Half of a machine guard's roof is still open and needs a see-through cover that keeps hands and dust out.

- The opening is 1,320 x 540 mm, between 40 mm slotted rails on all four sides. Measure from one corner.
- Quarter-turn clips fit anywhere in the rails' slots. Each gives an 18 x 20 mm seat, 9 mm above the rails' mid-plane, and an M5 thread 10 mm in from the rail.
- Nothing rests on the cover and nobody stands on it. It bears its own weight.
- The nearest machinery is several hundred millimetres below.
- It must come off from outside with one hex key.
- Indoors, room temperature. 12 a year.

With no load but its own weight, a flat 3 mm sheet of extruded acrylic is enough: 2.5 kg, stiffer than polycarbonate of the same thickness and cheaper. It is laser-cut with its holes in one pass.

The pane is 1,317 x 537 mm, which leaves 1.5 mm to the rails all round, so that it drops in. The corners have a 2 mm radius. Left open, that gap would let dust in on all four sides, so 3.8 m of 3 mm silicone sponge cord is pressed into it from above once the pane is screwed down. Squeezed to half its thickness, the cord holds itself in the gap; it pulls out by hand.

Twelve 5.5 mm holes meet the clips: five along each long side, 324 mm apart, and one in the middle of each short side. The long sides do the carrying, because the sheet then spans only 520 mm. It still sags about 5 mm in the middle when new (5 x 35 N/m² x 0.52⁴ / (384 x 6.75 N m)), and about 10 mm after years under its own weight, as creep roughly halves acrylic's stiffness. Neither does harm with nothing close below.

The pane lies on top of the clips, so every screw is undone from outside.

The model, in FreeCAD:

```python
"""Left roof pane."""

import FreeCAD as App
import Part
from FreeCAD import Vector

Z = Vector(0, 0, 1)
CLEAR = {3: 3.4, 4: 4.5, 5: 5.5, 6: 6.6, 8: 9, 10: 11}  # ISO 273 clearance holes
P = 40
DEPTH = 1400
SIDE_L = DEPTH - 2 * P
GUARD_W = 1200
GUARD_L = GUARD_W - 2 * P
PANE_T, PANE_GAP = 3, 1.5  # a 3 mm sponge cord fills the gap
PANE_W = (GUARD_L - P) / 2
CLIP_SCREW = 10
CLIP_CORNER = 12


def slab(length, width, radius, zs, at=(0, 0)):
    """A rectangle with round corners, from one height to another."""
    height = zs[1] - zs[0]
    box = Part.makeBox(length, width, height, Vector(at[0] - length / 2, at[1] - width / 2, zs[0]))
    corners = [e for e in box.Edges if e.BoundBox.ZLength > height / 2]
    return box.makeFillet(radius, corners)


def holes(shape, d, depth, out, *points):
    """Holes that enter at points, on a face that looks along out."""
    return shape.cut([Part.makeCylinder(d / 2, depth, Vector(x, y, 0), -out) for x, y in points])


def clip_spots(width, height, across, up):
    """The screws of a panel in its opening: across clips on the lower and the upper rail, and up on each side between them."""
    xs = [CLIP_CORNER + k * (width - 2 * CLIP_CORNER) / (across - 1) for k in range(across)]
    ys = [CLIP_SCREW + (k + 1) * (height - 2 * CLIP_SCREW) / (up + 1) for k in range(up)]
    return [(x, y) for x in xs for y in (CLIP_SCREW, height - CLIP_SCREW)] + [(x, y) for y in ys for x in (CLIP_SCREW, width - CLIP_SCREW)]


ROOF_PANE = (SIDE_L, PANE_W, 5, 1)


def panel(opening, t):
    width, height = opening[:2]
    pane = slab(width - 2 * PANE_GAP, height - 2 * PANE_GAP, 2, (0, t), (width / 2, height / 2))
    return holes(pane, CLEAR[5], t, -Z, *clip_spots(*opening))


result = panel(ROOF_PANE, PANE_T)
Part.show(result)
```
